The drive shaft of a filament feeder takes torque from a gear and pushes 1.75 mm filament. Along its axis, from the housing's rear face, it runs in two 5 x 16 x 5 mm ball bearings at 0 to 5 mm and 21 to 26 mm; between them it must go in through a 13 mm bore. The filament crosses at 11.5 mm, its centre 5.25 mm from the shaft's axis, and an idler presses it on with 100 N. The gear's 5.05 mm bore covers -23 to -8 mm, with a 2 mm drive pin across it at -9.2 mm and an M3 set screw at -11.5 mm. Peak torque is 1.3 N m, and two shafts are made a year.

One turned piece of 303 stainless does both jobs, so no separate drive wheel can slip on the shaft.

The filament's near side is 5.25 - 0.875 = 4.375 mm from the axis. A knurl 9 mm across therefore bites 0.125 mm into it. It is 8 mm wide, centred on the filament, and passes the 13 mm bore. Collars of 7 mm on both sides of it meet the bearings' inner rings only, and trap the shaft between them.

The ends are 5 mm, for the bearings and the gear. A reamed hole takes the drive pin, which carries the torque; a milled flat, 2 mm from the axis, seats the set screw that keeps the gear in place. Hole and flat overlap at the weakest section: 1,300 N mm x 2.5 mm / 32 mm⁴ is about 100 MPa at peak, acceptable for this steel.

The part in CadQuery (millimetres):

```python
"""Feeder shaft. Along z: the gear's end with its flat and pin hole, then a collar for each bearing and the knurled drive between them."""

import cadquery as cq

LEAD_IN = 0.4
WHEEL = (5, 16, 5)
MOTOR_SHAFT_D = 5
MOTOR_FLAT = 2
GEAR_X = -23
GEAR_W = 8
GEAR_HUB_L = 15
FEED_L = 26
FEED_SHAFT_X, KNURL_D, KNURL_W, FEED_COLLAR_D = (-28, FEED_L), 9, 8, 7  # knurl and collars
FILAMENT = (11.5, -5.25)
DRIVE_PIN_D = 2
DRIVE_PIN_Z = GEAR_HUB_L - DRIVE_PIN_D / 2 - 0.2
GEAR_GRUB_Z = (GEAR_W + GEAR_HUB_L) / 2
FEED_FLAT = (GEAR_X + GEAR_GRUB_Z - 3, GEAR_X + GEAR_GRUB_Z + 3)

rear, front = FEED_SHAFT_X
shaft = (
    cq.Workplane("XY", origin=(0, 0, rear))
    .circle(MOTOR_SHAFT_D / 2)
    .extrude(front - rear)
    .edges("%CIRCLE")
    .chamfer(LEAD_IN)
)
collars = (
    cq.Workplane("XY", origin=(0, 0, WHEEL[2]))
    .circle(FEED_COLLAR_D / 2)
    .extrude(FEED_L - 2 * WHEEL[2])
)
knurl = (
    cq.Workplane("XY", origin=(0, 0, FILAMENT[0] - KNURL_W / 2))
    .circle(KNURL_D / 2)
    .extrude(KNURL_W)
)
flat = cq.Workplane("XY", origin=(MOTOR_FLAT, 0, FEED_FLAT[0])).box(
    MOTOR_SHAFT_D - MOTOR_FLAT,
    2 * MOTOR_SHAFT_D,
    FEED_FLAT[1] - FEED_FLAT[0],
    centered=(False, True, False),
)
pin_hole = (
    cq.Workplane("XZ", origin=(0, 0, GEAR_X + DRIVE_PIN_Z))
    .circle(DRIVE_PIN_D / 2)
    .extrude(MOTOR_SHAFT_D, both=True)
)

result = shaft.union(collars).union(knurl).cut(flat).cut(pin_hole)
```
